- One of two eyes by which a crane lifts a complete oil-filled transformer through the open roof of its housing.
- The lugs stand on the 7.9 mm steel lid, on its long centre line, 570 mm each way from the middle.
- Mass to lift: about 2.0 t, estimated as 0.7 t core, 0.3 t copper, 0.4 t oil and 0.6 t tank and fittings.
- Each lug carries half: 9.8 kN upright. The slings may lean toward each other by up to 30 degrees, which adds 5.7 kN along the lid.
- Free room on the lid: from 515 to 608 mm from the middle, between a valve and the heads of the lid screws.
- It stays on the transformer for life, in damp air.
- 240 are needed each year.

Leaning slings decide this part. Centred at 570 mm, a 90 mm foot along the lid would hit the screw heads, so the lug stands across the direction in which they lean. It is laser cut from 20 mm S235 plate, and painted after it has been welded to the lid.

The foot is 90 mm wide and the head is a 90 mm round, 95 mm high in all. The 40 mm eye is centred 50 mm up, so the pull acts at its upper edge, 70 mm above the lid.

At the foot the sideways pull gives 5660 x 70 / 6000 mm³ = 66 MPa. The upright pull adds 9800 / 1800 = 5 MPa. Together they make 71 MPa, a third of the 225 MPa yield of S235 in that thickness. A lifting eye should bear at least twice its load without yielding, and this sets the thickness. Plate of 12.7 mm would reach 164 + 9 = 173 MPa, below its 235 MPa yield, but only by a factor of 1.36. Plate of 9.53 mm would reach 291 MPa in bending alone.

Beside the eye 50 x 20 = 1000 mm² remain, so the upright pull is only 10 MPa there.

The model, in build123d:

```python
"""Lifting lug."""

from build123d import *

LUG_T = 20  # leaning slings bend the lug across its thickness
X, Y, Z = Vector(1, 0, 0), Vector(0, 1, 0), Vector(0, 0, 1)
CUT = Mode.SUBTRACT
CENTRE = [(0, 0)]


def about(size, middle=0):
    """The two ends of a size that lies about a middle."""
    return middle - size / 2, middle + size / 2


def circles(d, spots=CENTRE):
    with BuildSketch() as sketch:
        with Locations(*spots):
            Circle(d / 2)
    return sketch.sketch


def rectangles(w, h, spots=CENTRE, radius=0, angle=0):
    with BuildSketch() as sketch:
        with Locations(*spots):
            RectangleRounded(w, h, radius, rotation=angle) if radius else Rectangle(w, h, rotation=angle)
    return sketch.sketch


def pad(axis, span, section, mode=Mode.ADD):
    """Extrudes a sketch along an axis, from one end of the span to the other."""
    plane, way = {"X": (Plane.YZ.offset(span[0]), X), "Y": (Plane.XZ.offset(-span[0]), Y), "Z": (Plane.XY.offset(span[0]), Z)}[axis]
    extrude(plane.location * section, amount=span[1] - span[0], dir=way, mode=mode)


def pocket(axis, span, section):
    pad(axis, span, section, CUT)


def holes(axis, span, d, spots=CENTRE):
    if spots:
        pocket(axis, span, circles(d, spots))


with BuildPart() as part:
    pad("Y", about(LUG_T), rectangles(90, 50, [(0, 25)]) + circles(90, [(0, 50)]))
    holes("Y", about(LUG_T), 40, [(0, 50)])

result = part.part
```
